Close the body from below against mud and stubble, with a cover that one person can take off lying under the machine. Datum: x from the middle, y rearward from the steering axes, z up from the floor.

Two webs, 10 mm thick, run lengthwise at x ±305, with their lower edges at z 747 and M6 threads at y −300, −190, 40 and 190. A power take-off motor, 190 mm wide, hangs in the middle and reaches forward to y −341. It needs open air below and reaches lower than the cover. Its two posts stand at x ±97 to ±145.5, y −71 to −56, and behind them its guard's walls run back at x ±145.5. Grease nipples point down at (±292, −86), and a grease gun must reach them with the cover on.

The body ends at y 330 behind. In front, the lower edge of its chin plate stands across it at y −388 to −383, level with the cover. The cover carries only its own weight and what splashes on it. Thirty a year.

A cover that carries nothing should be light to hold overhead, so it is 2 mm DC01, laser-cut flat and powder-coated. It needs no bends, because the webs keep it straight along both sides.

The motor has to blow its air out downward, so the pan is a U: two side panels joined by a strip in front of y −345. The gap is 194 mm wide beside the motor. At y −76, 5 mm ahead of the posts, it steps out to 295, which clears the guard's walls by 2 mm on each side.

Eight M6 screws hold it, in 6.6 mm holes. The edge runs 12 mm past the screws' line and covers the webs completely. Two 18 mm holes let the grease gun's coupler through, so routine greasing never needs the pan off.

CAD program (FreeCAD, mm):

```python
"""Belly pan. Open in the middle, where the take-off's motor blows its air out."""

import math
import FreeCAD as App
import Part
from FreeCAD import Vector

COVER = 2
CLEAR = {3: 3.4, 4: 4.5, 5: 5.5, 6: 6.6, 8: 9, 10: 11, 12: 13.5, 18: 19}      # ISO 273 clearance holes
GUN_HOLE = 18
SIDE = 420
BELLY = 745
DECK_Y = (-215, 330)
WEB_X = 305
BELLY_SCREWS = [(x, y) for x in (-WEB_X, WEB_X) for y in (-300, -190, 40, 190)]
PIVOT = (-86, 790)
LIFT_X = 360
PIVOT_GREASE = SIDE + 8
PTO_Y = -56
PTO_POST = (97, 145.5)


def both_halves(half, radius=0):
    """A symmetric outline from its right half."""
    return [(p[0], p[1], *(p[2:] or [radius])) for p in half] + [(-p[0], p[1], *(p[2:] or [radius])) for p in half[::-1]]


def outline(points):
    """A face within the points (x, y, radius), rounded at the corners."""
    spots = [Vector(x, y, BELLY) for x, y, radius in points]
    corners = []
    for k, p in enumerate(spots):
        radius = points[k][2]
        into = (p - spots[k - 1]).normalize()
        out = (spots[(k + 1) % len(spots)] - p).normalize()
        half_turn = into.getAngle(out) / 2
        run = radius * math.tan(half_turn)
        middle = p + (out - into).normalize() * (radius / math.cos(half_turn) - radius)
        corners.append((p - into * run, middle, p + out * run))
    edges = []
    for k, (start, middle, end) in enumerate(corners):
        if points[k][2] > 0:
            edges.append(Part.Arc(start, middle, end).toShape())
        edges.append(Part.LineSegment(end, corners[(k + 1) % len(corners)][0]).toShape())
    return Part.Face(Part.Wire(edges))


def holes(d, points):
    return [Part.makeCylinder(d / 2, COVER + 2, Vector(x, y, BELLY - 1)) for x, y in points]


slot = [(PTO_POST[1] + 2, DECK_Y[1]), (PTO_POST[1] + 2, PTO_Y - 20, 5), (PTO_POST[0], PTO_Y - 20, 5), (PTO_POST[0], -345, 15)]
pan = outline(both_halves([(WEB_X + 12, -378, 20), (WEB_X + 12, DECK_Y[1], 5), *slot])).extrude(Vector(0, 0, COVER))
pan = pan.cut(holes(CLEAR[6], BELLY_SCREWS)
              + holes(GUN_HOLE, [(x * (2 * LIFT_X - PIVOT_GREASE), PIVOT[0]) for x in (-1, 1)]))

result = pan
Part.show(result)
```
